In a coffee maker's safety valve, a spring must press a 4 mm ball onto its seat, and this part passes the force on and limits the lift to 1 mm. It works in a 5 mm bore behind a 3 mm inlet. Measured inward from the inner face of the retaining disc, the shut ball's centre lies at 10.4 mm, and the spring, 4 mm outside and 3.3 mm inside, bears on this part at 7.5 mm with 2.8 N; the disc is 0.5 mm thick and has a central slot of 4.6 x 1.8 mm, through which steam must still escape at full lift. It works in steam, and 50,000 are needed a year.

Stainless steel 304 stands the steam, and at this volume a sliding-head automatic lathe turns the part from 4 mm bar and sinks the dimple with a 120 degree spotting drill. Cold heading would waste less metal, but to extrude the tail from 2.4 mm wire takes 1 - (1.4 / 2.4)² = 66% off the section, too much for one blow in 304, which hardens as it is worked.

The 4 mm head carries the spring. Round it, the 5 mm bore leaves π x (2.5² - 2²) = 7.1 mm², as much as the 3 mm inlet. A 120 degree dimple touches the ball on a 2 mm circle and centres it.

The 2.4 mm stem runs inside the spring with 0.45 mm a side. It ends in a shoulder 1 mm short of the disc. The shoulder is wider than the 1.8 mm slot, so it stops there, and the slot's ends stay open for steam. A 1.4 mm tail goes on through the slot and guides the outer end.

The model, in FreeCAD:

```python
"""Plunger. z runs outward, and the retaining disc's inner face lies at z = HEX_H."""

from math import radians, sin, tan
import FreeCAD as App
import Part
from FreeCAD import Vector

HEX_H = 3.5
LIP_T = 0.6
INLET_R = 1.5
BALL_R = 2
LIFT = 1
SEAT_DEPTH = 8.3
SEAT_ANGLE = 60
RETAINER_T = 0.5
PLUNGER_R, PLUNGER_H, STEM_R, TAIL_R = 2, 1.4, 1.2, 0.7
DIMPLE_R, DIMPLE_ANGLE = 1.4, 120  # centres the ball under the plunger
NOSE_Z = HEX_H + RETAINER_T + LIP_T
SEAT_APEX = -SEAT_DEPTH - INLET_R / tan(radians(SEAT_ANGLE / 2))
BALL_Z = SEAT_APEX + BALL_R / sin(radians(SEAT_ANGLE / 2))
DIMPLE_Z = BALL_Z + BALL_R / sin(radians(DIMPLE_ANGLE / 2))
PLUNGER_Z = DIMPLE_Z - DIMPLE_R / tan(radians(DIMPLE_ANGLE / 2))
SPRING_Z = PLUNGER_Z + PLUNGER_H

head = Part.makeCylinder(PLUNGER_R, PLUNGER_H, Vector(0, 0, PLUNGER_Z))
dimple = Part.makeCone(DIMPLE_R, 0, DIMPLE_Z - PLUNGER_Z, Vector(0, 0, PLUNGER_Z))
stem = Part.makeCylinder(STEM_R, HEX_H - LIFT - SPRING_Z, Vector(0, 0, SPRING_Z))
tail = Part.makeCylinder(TAIL_R, NOSE_Z - (HEX_H - LIFT), Vector(0, 0, HEX_H - LIFT))

result = head.cut(dimple).fuse(stem).fuse(tail).removeSplitter()
Part.show(result)
```
